Three small blades hang freely under a spinning disc and cut the lawn. They must swing back when they hit a stone.

- Pivot: shoulder screw, shoulder 6 mm in diameter and 1.2 long, head 10 mm, 64 mm from the disc's axis.
- The disc has a radius of 76 and turns at 2,800 rpm, in either direction.
- Cut a circle at least 160 mm across.
- A fixed comb stands round the blades at radius 93; stay at least 2 mm clear.
- Wet grass, soil and stones; the owner replaces worn blades.
- 180,000 a year for new mowers.

From the pivot the blade reaches 25.5 mm outward. That cuts a 180 mm circle and leaves about 3 mm to the comb while the blade points straight out. The gap is least when the blade has swung by about 19°: a corner then stands 26.9 mm out from the pivot, and with 0.1 mm of play in the hole 2.0 mm is left. The comb's draft takes another 0.06 mm at the blade's height, and the tolerances of disc and comb come on top, so the blade as drawn misses the 2 mm asked. It must be 34 mm long instead of 35, shortened at its outer end: the least gap is then 2.9 mm before tolerances, and the circle is still 178 mm. The whole blade is 35 x 18 mm.

The disc runs both ways, so both long edges are bevelled at 20° and wear is shared between them. At 0.6 mm thick the blade weighs about 2.5 g and pulls outward with some 16 N. That is enough to hold it straight in grass, while a stone can still fold it back.

The 6.2 mm hole swings on the 6 mm shoulder, and half of the shoulder's 1.2 mm length stays free, so dirt doesn't clamp the blade.

Stainless 420 can be hardened to hold an edge and resists rust. The blank is stamped from strip, hardened, and then ground on both edges.

The model, in build123d:

```python
"""Blade. Both long edges are bevelled, so that the disc cuts either way."""

from math import atan2, cos, radians, tan
from build123d import *

def rect(width, length, r=0, x=0, y=0):
    return [(x + i * width / 2, y + j * length / 2, r) for i, j in ((-1, -1), (1, -1), (1, 1), (-1, 1))]


BLADE = (35, 18)
BLADE_T = 0.6
BLADE_EYE = 9.5
BLADE_HOLE = 6.2
BEVEL = 20


def outline(points, inset=0.0):
    """A closed outline with rounded corners, moved inward by inset."""
    spots = [Vector(p[0], p[1]) for p in points]
    hand = 1 if sum(a.cross(b).Z for a, b in zip(spots, spots[1:] + spots[:1])) > 0 else -1
    corners = []
    for k, p in enumerate(points):
        come, go = (spots[k] - spots[k - 1]).normalized(), (spots[(k + 1) % len(spots)] - spots[k]).normalized()
        turn = atan2(come.cross(go).Z, come.dot(go))
        left = Vector(-(come + go).Y, (come + go).X).normalized()
        corner = spots[k] + left * (hand * inset / cos(turn / 2))
        way = 1 if turn > 0 else -1
        r = max(p[2] - way * hand * inset, 0.3) if len(p) > 2 and p[2] else 0
        reach = r * tan(abs(turn) / 2)
        corners.append((corner - come * reach, corner + left * (way * r * (1 / cos(turn / 2) - 1)), corner + go * reach, r))
    edges = []
    for (start, middle, end, r), after in zip(corners, corners[1:] + corners[:1]):
        if r:
            edges.append(Edge.make_three_point_arc(start, middle, end))
        edges.append(Edge.make_line(end, after[0]))
    return Wire(edges)


def slab(points, z0, z1, inset=0.0, on=Plane.XY):
    return Solid.extrude(on.offset(z0) * Face(outline(points, inset)), on.z_dir * (z1 - z0))


def across(points, inset=0.0, x0=-300, x1=300):
    """A side outline (y, z) drawn out along x."""
    return slab(points, x0, x1, inset, Plane.YZ)


BLADE_PLAN = rect(*BLADE, 0.6, BLADE[0] / 2 - BLADE_EYE)

half, run = BLADE[1] / 2, BLADE_T / tan(radians(BEVEL))
with BuildPart() as blade:
    add(slab(BLADE_PLAN, 0, BLADE_T))
    add(across([(-half, 0), (half, 0), (half - 2 * run, 2 * BLADE_T), (2 * run - half, 2 * BLADE_T)]), mode=Mode.INTERSECT)
    with Locations((0, 0, BLADE_T)):
        Hole(BLADE_HOLE / 2)

result = blade.part
```
